Two of these stand between a storage heater's back and the room wall. They set the gap and carry the fixing that stops the empty heater from tipping.

- Wall face: 35 mm behind the heater's back panel.
- The heater offers two screw points on a vertical line, 180 and 570 mm above the floor: 3.2 mm pilot holes in the frame, behind 5 mm holes in the panel.
- A bracket on the wall comes to rest on a level face 610 mm above the floor. Its screw goes down vertically, 22 mm to the right of the screw line (seen from the front) and 21 mm behind the back panel. This holds for both sides.
- Pull at that screw: about 60 N forward. A shove on the heater presses the spacer on the wall.
- Cables and intake air need the gap free below 110 mm.
- 40,000 a year.

Both sides have the same hole pattern, so one part serves left and right without mirroring. I fold a Z section from 1.5 mm galvanised DX51D. One flange lies on the heater's back with two 5 mm holes, the web spans the 35 mm, and the other flange turns the opposite way and rests on the wall. That leaves the two screws open to a screwdriver from behind and spreads a shove over a long strip of plaster.

It runs from 130 to 610 mm above the floor: above the cables and the intake, and past both screw points. At the top a tab folds over level, 20 mm long and 26 mm wide. It has a 3.2 mm pilot hole for the bracket's vertical tapping screw. The forward pull then acts in the plane of the tab and along the web, where the sheet is stiff.

The model, in FreeCAD:

```python
"""Wall spacer."""

import FreeCAD as App
import Part
from FreeCAD import Vector

FRAME = 1.5  # sheet thickness; the inner bend radius equals it
FRAME_RELIEF = 3 * FRAME
RETURN, LAP = 20, 18  # reach of the top tab and of the wall flange beyond the web
WALL_GAP, SPACER_Z0, SPACER_Z1, SPACER_WEB, SPACER_ZS = 35, 130, 610, 10, (180, 570)
CLEAR = 5
PILOT = 3.2
INNER, OUTER = FRAME, 2 * FRAME  # bend radii

web, top = SPACER_WEB + FRAME, SPACER_Z1 - FRAME


def profile(points, bends):
    """Closed face through points; bends maps a segment's index to its arc centre."""
    edges = []
    for i, (start, end) in enumerate(zip(points, points[1:] + points[:1])):
        if i in bends:
            centre = bends[i]
            radius = (start - centre).Length
            direction = (start + end) * 0.5 - centre
            direction.normalize()
            edges.append(Part.Arc(start, centre + direction * radius, end).toShape())
        else:
            edges.append(Part.LineSegment(start, end).toShape())
    return Part.Face(Part.Wire(edges))


# Z-shaped upright
front_bend = Vector(web - OUTER, OUTER, SPACER_Z0)
wall_bend = Vector(web + INNER, WALL_GAP - OUTER, SPACER_Z0)
upright = profile(
    [
        Vector(-9, 0, SPACER_Z0),
        Vector(web - OUTER, 0, SPACER_Z0),
        Vector(web, OUTER, SPACER_Z0),
        Vector(web, WALL_GAP - FRAME - INNER, SPACER_Z0),
        Vector(web + INNER, WALL_GAP - FRAME, SPACER_Z0),
        Vector(web + LAP, WALL_GAP - FRAME, SPACER_Z0),
        Vector(web + LAP, WALL_GAP, SPACER_Z0),
        Vector(SPACER_WEB + OUTER, WALL_GAP, SPACER_Z0),
        Vector(SPACER_WEB, WALL_GAP - OUTER, SPACER_Z0),
        Vector(SPACER_WEB, FRAME + INNER, SPACER_Z0),
        Vector(SPACER_WEB - INNER, FRAME, SPACER_Z0),
        Vector(-9, FRAME, SPACER_Z0),
    ],
    {1: front_bend, 3: wall_bend, 7: wall_bend, 9: front_bend},
).extrude(Vector(0, 0, SPACER_Z1 - FRAME_RELIEF - SPACER_Z0))

# Top flange, bent off the web
top_bend = Vector(web + INNER, FRAME_RELIEF, top - INNER)
flange = profile(
    [
        Vector(web, FRAME_RELIEF, top - 10),
        Vector(web, FRAME_RELIEF, top - INNER),
        Vector(web + INNER, FRAME_RELIEF, top),
        Vector(web + RETURN, FRAME_RELIEF, top),
        Vector(web + RETURN, FRAME_RELIEF, SPACER_Z1),
        Vector(SPACER_WEB + OUTER, FRAME_RELIEF, SPACER_Z1),
        Vector(SPACER_WEB, FRAME_RELIEF, SPACER_Z1 - OUTER),
        Vector(SPACER_WEB, FRAME_RELIEF, top - 10),
    ],
    {1: top_bend, 5: top_bend},
).extrude(Vector(0, WALL_GAP - 2 * FRAME_RELIEF, 0))

spacer_screws = [
    Part.makeCylinder(CLEAR / 2, 4, Vector(0, FRAME, z), Vector(0, -1, 0))
    for z in SPACER_ZS
]
bracket_screw = Part.makeCylinder(
    PILOT / 2,
    4,
    Vector(SPACER_WEB + 12, WALL_GAP - 14, SPACER_Z1 + FRAME),
    Vector(0, 0, -1),
)

result = upright.fuse(flange).removeSplitter()
for screw in spacer_screws + [bracket_screw]:
    result = result.cut(screw)

Part.show(result)
```
